In a small rotary table, a worm turns a vertical hollow spindle that carries the tool table. Design the driven wheel and spindle. Heights are from the base.

- Worm: one right-hand start, module 0.8, lead angle 8 degrees, pitch diameter 5.76 mm, hardened. Its axis is at height 16, 14.8 mm from the spindle's. Ratio 30:1. The worm is already in place when the spindle, with both bearings on it, is lowered in from above.
- Bearings: bore 20 mm at 23.5 to 30.5; bore 12 mm at 7.3 to 12.3, which floats in its seat.
- The table sits over the top end, with its socket floor at 34.2 and six 2.7 mm holes on a 12.5 mm circle. It must clamp the upper bearing's inner ring, not touch the spindle's end.
- The chamber around the teeth is 27 mm wide, from 11.5 to 23.
- A 6 mm air hose passes through.
- Torque 0.32 N m running at 47 rpm, 2 N m held at rest. Play at the table under 0.5 degrees. Greased for life.
- Quantity: 1,500 a year.

Teeth and spindle are one piece, so no joint carries the torque. I turn it from 420 stainless, hob 30 teeth, harden them by induction and grind both journals in one holding.

The teeth are 5 mm wide, 25.4 mm over the tips and helical at 8 degrees to match the worm. The necks beside them, 18.5 and 14.4 mm, lie below the 21.8 mm root, so the hob runs out freely. Without a throat the contact is a point; wear is the price. Holding 2 N m puts 165 N on a tooth, or about 140 MPa at the root with a form factor of 0.3.

A 22 mm collar supports the upper bearing. The top ends at 34, 0.2 mm short of the socket. An 8 mm bore passes the hose and leaves 1 mm beside the six M2.5 threads. The teeth are cut with 0.1 mm of play, and nickel-PTFE protects them from galling.

CAD program (build123d, mm):

```python
"""Worm wheel. Hollow spindle with the teeth cut on it. The teeth are helical and have no throat, so that they can be turned down past the worm"""

from math import acos, cos, pi, radians, sin, tan
from build123d import *

PITCH = {2: 0.4, 2.5: 0.45, 3: 0.5, 4: 0.7, 5: 0.8, 6: 1, 15: 1}
CORE = {2: 1.6, 2.5: 2.05, 3: 2.5, 4: 3.3, 5: 4.2, 6: 5.2, 15: 14}
POINT = 0.3  # length of a drill's point, in diameters
LEAD_IN = 0.3
EDGE = 0.5
CENTRING_DEPTH = 7
AXIS_Z = 16
MAIN_BEARING = (20, 32, 7, 23.8, 24.3)
LOWER_BEARING = (12, 21, 5, 14.9, 15.3)
MAIN_Z = 23.5
LOWER_Z = 7.3
MAIN_JOURNAL_D, LOWER_JOURNAL_D = MAIN_BEARING[0] + 0.01, LOWER_BEARING[0] + 0.01  # m5; all outer rings slide into H7 seats
LOWER_TOP = LOWER_Z + LOWER_BEARING[2]
MODULE, WHEEL_TEETH, HELIX, SHIFT, PRESSURE_ANGLE = 0.8, 30, 8, -0.25, 20
BACKLASH = 0.1  # the coats of worm and wheel leave 0.06, or 0.3 degrees at the table
WHEEL_PITCH_D = MODULE * WHEEL_TEETH / cos(radians(HELIX))
WHEEL_OD = WHEEL_PITCH_D + 2 * (1 + SHIFT) * MODULE
WHEEL_LEAD = pi * WHEEL_PITCH_D / tan(radians(HELIX))
FACE_W = 5
FACE_LOW, FACE_HIGH = AXIS_Z - FACE_W / 2, AXIS_Z + FACE_W / 2
WHEEL_TOP, WHEEL_NECK_D, WHEEL_COLLAR_D, WHEEL_COLLAR_T, WHEEL_FOOT_D = 34, 18.5, 22, 1, 14.4
WHEEL_THREAD = 6
BORE_D = 8
TABLE_SCREWS = [(p.position.X, p.position.Y) for p in PolarLocations(12.5 / 2, 6, 30)]


def turned(profile):
    """A solid of revolution about z from corners (diameter, z)."""
    with BuildPart() as solid:
        with BuildSketch(Plane.XZ):
            Polygon(*[(d / 2, z) for d, z in profile], align=None)
        revolve(axis=Axis.Z)
    return solid.part


def drill_depth(d, depth):
    """Depth of the core hole under a blind thread."""
    return depth + 1.5 * PITCH[d] + 0.1


def tapped(d, depth, point=POINT):
    """The room of a blind tapped hole that runs toward -z: thread, core hole and drill point."""
    core, floor = CORE[d], -drill_depth(d, depth)
    return turned([(0, 0), (d, 0), (d, -depth), (core, -depth), (core, floor), (0, floor - point * core)])


def involute_gear(module, teeth, outer_d, helix, shift, backlash):
    """Section of a hobbed wheel, with a tooth on +x."""
    pitch_r = module * teeth / cos(radians(helix)) / 2
    pressure = radians(PRESSURE_ANGLE)
    base_r, root_r = pitch_r * cos(pressure), pitch_r - (1.25 - shift) * module
    half = (pi / 2 + 2 * shift * tan(pressure) - backlash / module) / teeth + tan(pressure) - pressure

    def flank(r, side, middle):
        roll = acos(min(base_r / r, 1))
        angle = middle + side * (half - tan(roll) + roll)
        return r * cos(angle), r * sin(angle)

    first = max(base_r, root_r)
    radii = [first + (outer_d / 2 - first) * k / 4 for k in range(5)]
    with BuildSketch() as section:
        with BuildLine():
            for tooth in range(teeth):
                middle, step = 2 * pi * tooth / teeth, 2 * pi / teeth
                for side in (-1, 1):
                    if first > root_r:
                        Line(flank(root_r, side, middle), flank(first, side, middle))
                    Spline(*[flank(r, side, middle) for r in radii])
                RadiusArc(flank(outer_d / 2, -1, middle), flank(outer_d / 2, 1, middle), -outer_d / 2)
                RadiusArc(flank(root_r, 1, middle), flank(root_r, -1, middle + step), -root_r)
        make_face()
    return section.sketch


def wheel_profile(stock=0):
    """The wheel's turned outside from the foot up, in the body's heights, with stock on the two journals."""
    lower, upper, collar = LOWER_JOURNAL_D + 2 * stock, MAIN_JOURNAL_D + 2 * stock, MAIN_Z - WHEEL_COLLAR_T
    return [(lower - 2 * LEAD_IN, CENTRING_DEPTH), (lower, CENTRING_DEPTH + LEAD_IN), (lower, LOWER_TOP), (WHEEL_FOOT_D, LOWER_TOP),
            (WHEEL_FOOT_D, FACE_LOW), (WHEEL_OD, FACE_LOW), (WHEEL_OD, FACE_HIGH), (WHEEL_NECK_D, FACE_HIGH),
            (WHEEL_NECK_D, collar), (WHEEL_COLLAR_D, collar), (WHEEL_COLLAR_D, MAIN_Z), (upper, MAIN_Z),
            (upper, WHEEL_TOP - EDGE), (upper - 2 * EDGE, WHEEL_TOP)]


spindle = turned([(BORE_D, CENTRING_DEPTH), *[p for p in wheel_profile() if p[0] != WHEEL_OD], (BORE_D, WHEEL_TOP)])
section, thread = involute_gear(MODULE, WHEEL_TEETH, WHEEL_OD, helix=HELIX, shift=SHIFT, backlash=BACKLASH), tapped(2.5, WHEEL_THREAD)
twist = 360 * FACE_W / WHEEL_LEAD
with BuildPart() as wheel:
    with Locations(Pos(0, 0, FACE_LOW) * Rot(0, 0, -twist / 2)):
        add(Solid.extrude_linear_with_rotation(section.face(), (0, 0, 0), (0, 0, FACE_W), twist))
    Hole(BORE_D / 2)
    add(spindle)
    with Locations(*[(x, y, WHEEL_TOP) for x, y in TABLE_SCREWS]):
        add(thread, mode=Mode.SUBTRACT)

result = wheel.part
```
